A mobile robot carries its deck on one upright column, and this is the column's main member. It is welded between two steel discs and also hides five cables, the thickest 6.9 mm.

Datum: the foot disc's top, on the column's axis.
- The head disc's underside is at 735.5 mm.
- The cables enter by an 84 mm opening at the foot, and leave by a 44 mm one whose centre is 20 mm off the axis.
- Four 4 mm gussets at each end stand on the diagonals, with their inner edges 50 mm from the axis. Each has a 4 x 4 mm peg, 3 mm long and pointing inward, 105 mm from its disc, and a tab that sits in a slot of that disc.
- Four dark strips, 179.2 x 5.8 mm with round ends, lie flush in the front and the back, centred at 223 and 501 mm.

Deck and load press down with 370 N and bend the column with 80 N m. It is coated after welding; 1,000 a year.

The gussets fit round a 100 mm tube. I make it of S235, which welds well to the discs. So the piece is sawn to 735.5 mm, then slotted and drilled.

The load hardly matters. With a 3 mm wall and the slots cut out, the section modulus is about 19,800 mm³, and 80 N m give 4 N/mm². The wall suits other things: the gussets' 3 mm pegs end flush with its inside, clear of the cables, and the strips get an edge 3 mm deep to be bonded to. The 94 mm bore leaves ample room for five cables.

Four slots of 180 x 6 mm take the strips, with 0.8 mm of play in length and 0.2 mm in width before coating. A powder coat of 0.06 to 0.1 mm on each flank takes 0.12 to 0.2 mm of that width, so as drawn a strip can jam. The slots must be widened to 6.2 mm before the tube is made, which leaves at least 0.2 mm. Front and back slots lie opposite each other.

Eight 5.8 mm holes take the pegs, whose diagonal is 5.7 mm. A drilled round hole thus locates a square peg, and the gussets set the discs' angle to each other before welding.

CAD program (OpenSCAD, mm):

```openscad
// Column tube.

$fn = 96;

BASE_H = 180;
COLUMN_D = 100;
DISC_T = 6;
COLUMN_WALL = 3;
GUSSET_TURNS = [45, 135, 225, 315];
PEG_Z = 105;
PEG_HOLE = 5.8;
INSERT_L = 180;
INSERT_W = 6;
INSERT_Z = [403, 681];
DECK_Z = 920;
TRAY_T = 1.5;

HEAD_Z = DECK_Z + TRAY_T - DISC_T;
TUBE_L = HEAD_Z - BASE_H;

eps = 0.5;

module slot(l, w) {
    hull()
        for (y = [-1, 1] * (l - w) / 2)
            translate([0, y]) circle(d = w);
}

module peg_holes() {
    for (z = [PEG_Z, TUBE_L - PEG_Z], turn = GUSSET_TURNS)
        rotate([0, 0, turn])
            translate([COLUMN_D / 2 - COLUMN_WALL - eps, 0, z])
                rotate([0, 90, 0])
                    cylinder(h = COLUMN_WALL + 2 * eps, d = PEG_HOLE);
}

module tube() {
    difference() {
        linear_extrude(TUBE_L)
            difference() {
                circle(d = COLUMN_D, $fn = 192);
                circle(d = COLUMN_D - 2 * COLUMN_WALL, $fn = 192);
            }
        for (z = INSERT_Z)
            translate([0, 0, z - BASE_H])
                rotate([90, 0, 0])
                    linear_extrude(2 * COLUMN_D, center = true)
                        slot(INSERT_L, INSERT_W);
        peg_holes();
    }
}

tube();
```
